This upright stands in the front left and rear right corners of an enclosed robot, 3,000 a year. It closes the gap between the frame's rim and the side window, and the window is screwed to it.

Datum: u inward from the rim's inner face, v outward from the cabinet's inner wall plane, w up from the sill on which the post is welded. Its edge at u 0 is welded to the rim.

- The window's inner face lies at v 37. Its M4 screws are at u 47.5, w 88 and 381. Each goes into a square weld nut, 7 mm wide and 3.5 mm high, on the post's inner face.
- A door catch sits on the wall plane, held by two 2.2 mm screws at u 13, w 14.2 and 23.8. Its lead of two thin wires passes in a grommet of 3 mm bore, for a 5 mm hole at u 9.3, w 19.
- A hinge bracket or window strip is welded to the wall-plane side, next to the rim. The hinge brings 0.8 N m and 5 N.

A beam passes at w 435. The surface is visible and wiped with alcohol.

The post has to step 37 mm outward between two parallel planes while carrying little load. One strip of 2 mm DC01 with two bends does that, and the bends stiffen it over its 434 mm height. That height leaves 1 mm under the beam.

The first flat lies in the wall plane and takes the catch and the welded bracket. A sloping web at 60° leads to the window flange.

The flange ends only 3 mm beyond the centre of the window's screws, so a 4.5 mm hole would leave 0.75 mm of metal. A round lobe of 12 mm diameter at each screw restores 3.75 mm without widening the whole flange. It also bears the nut, which would otherwise overhang the edge by 0.5 mm.

The blank is laser-cut with its lobes, bent, then drilled, so that bending errors do not shift the holes. The catch gets two 2.4 mm holes and the grommet one of 5 mm. The nuts are projection welded behind the 4.5 mm holes. Powder coat follows after welding.

The part in build123d (millimetres):

```python
"""Corner post, drawn where it stands at the rear right. The origin is the robot's: u = x + 281.5, v = y - 264, w = z - 46."""

import math
from collections import namedtuple
from build123d import *

Y = Vector(0, 1, 0)
Z = Vector(0, 0, 1)
CLEAR = {2: 2.4, 3: 3.4, 4: 4.5, 5: 5.5}
DEPTH = 567
WIDTH = 624
FRAME_THICK = 48
SHEET = 2
OUTER_Y = WIDTH / 2
INNER_Y = OUTER_Y - FRAME_THICK
INNER_X = DEPTH / 2 - SHEET
POST_Z, POST_KNEE, POST_FLANGE_Y, POST_ANGLE, POST_EDGE, LOBE_R = (46, 480), 264.5, 300, 60, 231, 6
SMALL_WAY_D = 5
DECK_Z = (POST_Z[0], 56)
SIDE_SCREW_X = 234
SIDE_SCREW_Z = (134, 427)
CATCH_H = 17
CATCH_BOSS = (268.5, 4.8)
CATCH_WAY_X = 272.2
CATCH_Z = DECK_Z[1] + 0.5 + CATCH_H / 2
Bore = namedtuple("Bore", "at along d depth tap thread sink blind ream", defaults=(0, 0, 0, False, False))
Fold = namedtuple("Fold", "plane points t r")  # the middle line of a bent sheet, its thickness and inner radius


def through(d, point, along, depth, **more):
    return Bore(Vector(point), along, d, depth, **more)


def at(point, along=Z, x=None):
    return Plane(origin=Vector(point), z_dir=along, x_dir=x).location


def size(span):
    return abs(span[1] - span[0])


def both(half):
    return (-half, half)


def rod(d, start, length, along=Z, mode=Mode.ADD, end_d=None):
    with Locations(at(Vector(start) + along * length / 2, along)):
        if end_d is None:
            Cylinder(d / 2, length, mode=mode)
        else:
            Cone(d / 2, end_d / 2, length, mode=mode)


def drill(holes):
    tools = []
    for h in holes:
        mouth = Plane(origin=h.at, z_dir=h.along)
        if h.depth > h.thread:
            tools.append(Solid.make_cylinder(h.d / 2, h.depth, mouth))
        if h.tap:
            tools.append(Solid.make_cylinder(h.tap / 2, h.thread, mouth))
        if h.sink:
            tools.append(Solid.make_cone(h.sink / 2, 0, h.sink / 2, mouth))
        if h.blind:
            tools.append(Solid.make_cone(h.d / 2, 0, 0.3 * h.d, mouth.offset(h.depth)))
    add(tools, mode=Mode.SUBTRACT)


def folded(fold, span):
    """A bent sheet, drawn out along its bends."""
    with BuildSketch(fold.plane.offset(span[0])) as section:
        with BuildLine():
            FilletPolyline(*fold.points, radius=fold.r + fold.t / 2)
        trace(line_width=fold.t)
    extrude(section.sketch, amount=size(span), dir=fold.plane.z_dir)


POST_RUN = (POST_FLANGE_Y - INNER_Y - SHEET / 2) / math.tan(math.radians(POST_ANGLE))


def post_fold(hand):
    points = [(INNER_X, INNER_Y + SHEET / 2), (POST_KNEE, INNER_Y + SHEET / 2), (POST_KNEE - POST_RUN, POST_FLANGE_Y), (POST_EDGE, POST_FLANGE_Y)]
    return Fold(Plane.XY, [(hand * x, y) for x, y in points], SHEET, SHEET)


def post_holes(hand):
    holes = [through(CLEAR[4], (hand * SIDE_SCREW_X, POST_FLANGE_Y + SHEET / 2, z), -Y, SHEET) for z in SIDE_SCREW_Z]
    holes += [through(CLEAR[2], (hand * CATCH_BOSS[0], INNER_Y, CATCH_Z + rise), Y, SHEET) for rise in both(CATCH_BOSS[1])]
    return holes + [through(SMALL_WAY_D, (hand * CATCH_WAY_X, INNER_Y, CATCH_Z), Y, SHEET)]


hand = -1

with BuildPart() as channel:
    folded(post_fold(hand), POST_Z)
    for z in SIDE_SCREW_Z:
        rod(2 * LOBE_R, (hand * SIDE_SCREW_X, POST_FLANGE_Y - SHEET / 2, z), SHEET, Y)
    drill(post_holes(hand))

result = channel.part
```
